The calf of this prosthetic knee is open at the back, and the battery needs a home there. Coordinates are from the knee axis, x to the rear, z up.

The shin's rim runs straight from x 19, z -55 to x 47, z -100, on the line through x 11, z -42 and x 62, z -124, and the shell curves round to it; the cover should carry that curve on. Inside, an oil damper of 16 mm radius rocks about x 2, z -170 and leans back as far as 8.5°. It gets warm.

The lithium cell is 8 x 32 x 50 mm, may swell by 0.5 mm, and has its plug at the upper end. A separate flat shield will close its compartment toward the damper. A round charging socket, 8 mm across and 6 long, must be reachable from behind. Two M3 x 6 countersunk screws come through the shell at x 46.4, z -109, 14 mm apart. Clinics swap cells, so it has to come off easily. 300 a year, splashed daily.

The outside continues a free-form shell and the inside is a battery tray, so the cover is sintered from nylon powder as one piece.

Its sides follow the shell's curve until they stand 5 mm proud of the rim. There the back is flat, parallel to the rim, so the curve is carried on only that far. Its edge ends in a square land of 1 mm, because a curve run out to nothing would chip. A lip reaches 4 mm into the frame, with a gap of 0.3 mm.

The tray has 1.4 mm walls and leans 8.5°, parallel to the damper at its rearmost. The cell then lies flat behind it in the least depth. The tray leaves 0.5 mm for swelling and has one window, for the plug. Where the damper passes, the inside is cut back to 1.5 mm of clearance. At the top edge this cut comes out through the back, as a notch 27 mm wide and 8 mm high.

The charging socket is bonded into an 8.1 mm hole beside the centre. Two short M3 inserts take the screws, so the cover comes off with the cell in it.

The insert holes end at x 40.0, where the 3 mm inserts end, which leaves 1.35 mm of wall before the cell; holes 0.6 mm deeper would leave only 0.75 mm. The nylon that the inserts melt therefore has no room below them and rises into their threads, so an M3 bottoming tap must clear these by hand before the cell goes in. The block round them is 2.0 mm thick below their inner ends, where an M3 insert wants about 1.6 mm; if it started 1 mm higher, only 1.0 mm would be left. Even so, no screw may be longer than 6 mm, because one of 8 mm would be driven through the wall into the lithium cell. The clinic's instructions must say so.

CAD program (FreeCAD, mm):

```python
"""Rear cover. Lies on the frame's rim behind the damper. The cell lies in its tray, whose one window its plug fills."""

import math

import FreeCAD as App
import Part
from FreeCAD import Vector

X = Vector(1, 0, 0)
Y = Vector(0, 1, 0)
Z = Vector(0, 0, 1)
SIDES = (-1, 1)  # outer, inner

PRINT_GAP = 0.3
FRAME = [(-30, 38, -52, 48, (3.5, 3.2), -18), (-5, 38, -51, 48, (3.5, 3.2), -18), (20, 38, -49, 48, (3.5, 3), -13), (60, 37, -43, 48, (3.3, 2.8), -2), (105, 34, -37, 47, (3, 2.8), 6), (130, 31, -32, 44, (2.8, 2.6), 6),
         (150, 28, -28, 40, (2.5, 2.5), 5), (165, 26, -26, 33, (2.3, 2.3), 3), (182, 24, -23, 24, (2, 2), 1), (200, 23, -22, 22, (2, 2), 0), (220, 23, -21.5, 21.5, (2, 2), 0)]
FRAME_WALL = 3
FRAME_FLAT = 27
FRAME_FLOOR = -178.5
RIM_LOW, RIM_HIGH = (62, -124), (11, -42)
DAMPER_PIVOT = Vector(2, 0, -170)
FRAME_SCREWS = [Vector(46.4, s * 7, -109) for s in SIDES]
BODY_TOP = 129
MANIFOLD_TOP = 73
BARREL_R = 16
LOBE = 17.5
LOBE_R = 7.5
RISER_X = -10.5
LOBE_END = LOBE + LOBE_R
BARREL = [(0, 0, BARREL_R), (RISER_X + 3, LOBE_END - 2, 2), (-BARREL_R + 2, LOBE_END - 2, 2)]
CELL_T = 8
CELL_W = 32
CELL_L = 50
TRAY_WALL = 1.4
CELL_SWELL = 0.5
CELL_BAY_HALF, CELL_BAY_END, TRAY_RIM = CELL_W / 2 + PRINT_GAP, CELL_L / 2 + PRINT_GAP, -CELL_T / 2 - CELL_SWELL
CELL_PLUG, CELL_PLUG_ROOM = Vector(-2, -8, CELL_L / 2), (2.4, 2.8)
LID_TOP, LID_PROUD, LID_LAND, LID_SUNK, DAMPER_CLEAR, DAMPER_ROCK = -62, 5, 1, 4, 1.5, 8.5
CELL = App.Placement(Vector(32.5, 0, -121), App.Rotation(Y, DAMPER_ROCK))
PORT_D = 8
PORT_Y = -16
PORT_ALONG = 51
RIM = App.Placement(Vector(RIM_HIGH[0], 0, RIM_HIGH[1]),
                    App.Rotation(Y, math.degrees(math.atan2(RIM_LOW[0] - RIM_HIGH[0], RIM_LOW[1] - RIM_HIGH[1])) - 90))  # x down the frame's rim, z out of it
RIM_OUT = RIM.Rotation.multVec(Z)
PORT = RIM.multVec(Vector(PORT_ALONG, PORT_Y, LID_PROUD))


def belt(wheels, grow=0):
    """The face inside a belt that runs anticlockwise round the wheels."""
    wheels = [(x, y, r + grow) for x, y, r in wheels]
    count = len(wheels)

    def on_wheel(i, angle):
        x, y, r = wheels[i % count]
        return Vector(x + r * math.cos(angle), y + r * math.sin(angle), 0)

    normals = []
    for (ax, ay, ra), (bx, by, rb) in zip(wheels, wheels[1:] + wheels[:1]):
        heading = math.atan2(by - ay, bx - ax) + math.asin((ra - rb) / math.hypot(bx - ax, by - ay))
        normals.append(heading - math.pi / 2)
    edges = []
    for i, normal in enumerate(normals):
        turn = (normals[(i + 1) % count] - normal) % (2 * math.pi)
        end = on_wheel(i + 1, normal)
        edges.append(Part.LineSegment(on_wheel(i, normal), end).toShape())
        edges.append(Part.Arc(end, on_wheel(i + 1, normal + turn / 2), on_wheel(i + 1, normal + turn)).toShape())
    return Part.Face(Part.Wire(edges))


def block(x0, x1, y0, y1, z0, z1, at=App.Placement()):
    """A box between the given limits in the frame at."""
    return Part.makeBox(x1 - x0, y1 - y0, z1 - z0, Vector(x0, y0, z0)).transformed(at.toMatrix())


def spline(points, start, end):
    """The smooth cubic through the points at parameters 0, 1, 2 and so on, with the derivatives start and end."""
    last = len(points) - 1
    ratios, slopes = [0], [start]
    for k in range(1, last):
        ratios.append(1 / (4 - ratios[-1]))
        slopes.append(((points[k + 1] - points[k - 1]) * 3 - slopes[-1]) * ratios[-1])
    slopes.append(end)
    for k in range(last - 1, 0, -1):
        slopes[k] = slopes[k] - slopes[k + 1] * ratios[k]
    poles = [points[0], points[0] + start * (1 / 3)]
    poles += [points[k] * 2 - points[k + 1] + (slopes[k] * 2 + slopes[k + 1]) * (1 / 3) for k in range(1, last)]
    poles += [points[-1] - end * (1 / 3), points[-1]]
    curve = Part.BSplineCurve()
    curve.buildFromPolesMultsKnots(poles, [4] + [1] * (last - 1) + [4], [float(k) for k in range(last + 1)], False, 3)
    return curve.toShape()


def section(x, half, z0, z1, above, below, mid):
    """The outline at x down the frame: half wide at height mid, z0 to z1 high. Fullness 2 is an ellipse, 6 nearly square."""
    edges = []
    for high, power in ((z1 - mid, above), (z0 - mid, below)):
        turns = [k * math.pi / 200 for k in range(201)]
        fine = [(half * math.copysign(abs(math.cos(t)) ** (2 / power), math.cos(t)), mid + high * round(math.sin(t), 12) ** (2 / power)) for t in turns]
        run = [0]
        for a, b in zip(fine, fine[1:]):
            run.append(run[-1] + math.dist(a, b))
        points = [fine[0]]
        for k in range(1, 12):
            s = run[-1] * k / 12
            i = max(j for j, r in enumerate(run) if r <= s)
            points.append([u + (v - u) * (s - run[i]) / (run[i + 1] - run[i]) for u, v in zip(fine[i], fine[i + 1])])
        points.append(fine[-1])
        start = X * math.copysign(run[-1] / 12, high)
        edges.append(spline([Vector(z, y, -x) for y, z in points], start, start * -1))
    return Part.Wire(edges)


def even(rows, count=26):
    """Rows at even steps, on curves through the given ones that never overshoot."""
    steps = [math.hypot(b[0] - a[0], max(abs(v - u) for u, v in zip(a[1:4], b[1:4]))) for a, b in zip(rows, rows[1:])]
    rates = [[(v - u) / h for u, v in zip(a, b)] for a, b, h in zip(rows, rows[1:], steps)]
    slopes = [rates[0], *([2 * p * q / (p + q) if p * q > 0 else 0 for p, q in zip(a, b)] for a, b in zip(rates, rates[1:])), rates[-1]]
    for i in range(count):
        s, k = i * sum(steps) / (count - 1), 0
        while k < len(steps) - 1 and s > steps[k]:
            s, k = s - steps[k], k + 1
        t, h = s / steps[k], steps[k]
        yield [(1 + 2 * t) * (1 - t) ** 2 * a + t * (1 - t) ** 2 * h * p + t * t * (3 - 2 * t) * b + t * t * (t - 1) * h * q for a, b, p, q in zip(rows[k], rows[k + 1], slopes[k], slopes[k + 1])]


def frame_body(wall):
    """The room inside a wall of the shin frame, which runs past its open ends."""
    laid = []
    for k, (x, half, z0, z1, (above, below), mid) in enumerate(FRAME):
        a, b = FRAME[max(k - 1, 0)], FRAME[min(k + 1, len(FRAME) - 1)]
        inset = [wall * math.hypot(1, (b[i] - a[i]) / (b[0] - a[0])) for i in (1, 2, 3)]
        laid.append([x, half - inset[0], z0 + inset[1], z1 - inset[2], above, below, mid])
    laid[0][0] -= 0.5
    laid[-1][0] += 0.5
    return Part.makeLoft([section(*r) for r in even(laid)], True, False, False, 8)


def frame_room(gap=0):
    """The inside of the shin frame, flat where the bearing inserts sit."""
    flat = FRAME_FLAT - gap
    return frame_body(FRAME_WALL + gap).common(block(-70, 70, -flat, flat, FRAME_FLOOR, 29))


lid = frame_body(PRINT_GAP).common(block(0, 90, -40, 40, PRINT_GAP + LID_LAND, LID_PROUD, RIM))
underside = min(lid.Faces, key=lambda f: f.CenterOfMass.dot(RIM_OUT))
lid = lid.fuse(underside.extrude(RIM_OUT * -LID_LAND))  # its edge ends in a square land

cover = block(0, 90, -40, 40, -LID_SUNK, 1, RIM)
tray_half, tray_end = CELL_BAY_HALF + TRAY_WALL, CELL_BAY_END + TRAY_WALL
cover = cover.fuse(block(TRAY_RIM, CELL_T / 2 + TRAY_WALL, -tray_half, tray_half, -tray_end, tray_end, CELL))
cover = cover.fuse(block(0, 20, -CELL_W / 2, CELL_W / 2, 9, CELL_L / 2 + 3, CELL))  # the block round the inserts, 2 mm thick below them
cover = cover.common(frame_room(PRINT_GAP))
cover = cover.fuse(lid).removeSplitter()
cover = cover.cut(block(0, 60, -40, 40, LID_TOP, 0))

bay = block(-CELL_T, CELL_T / 2, -CELL_BAY_HALF, CELL_BAY_HALF, -CELL_BAY_END, CELL_BAY_END)
bay = bay.makeFillet(2, [e for e in bay.Edges if e.BoundBox.ZLength > CELL_BAY_END])
cover = cover.cut(bay.transformed(CELL.toMatrix()))
cover = cover.cut(block(-CELL_T, CELL_T / 2, -CELL_BAY_HALF, CELL_BAY_HALF, tray_end, CELL_BAY_END + 9, CELL))
plug_depth, plug_half = CELL_PLUG_ROOM
cover = cover.cut(block(-CELL_T, plug_depth, -plug_half, plug_half, 0, 2 * TRAY_WALL, CELL * App.Placement(CELL_PLUG, App.Rotation())))

barrel = belt(BARREL, DAMPER_CLEAR).translated(Z * MANIFOLD_TOP).extrude(Z * (BODY_TOP + 10 - MANIFOLD_TOP))
cover = cover.cut(barrel.transformed(App.Placement(DAMPER_PIVOT, App.Rotation(Y, DAMPER_ROCK)).toMatrix()))
cover = cover.cut(Part.makeCylinder((PORT_D + 0.1) / 2, LID_PROUD + LID_SUNK + 6, PORT, RIM_OUT * -1))
for at in FRAME_SCREWS:
    cover = cover.cut(Part.makeCylinder(2, 6.4, at, X * -1))  # no deeper than the inserts, to keep the wall before the cell

result = cover.removeSplitter()
Part.show(result)
```
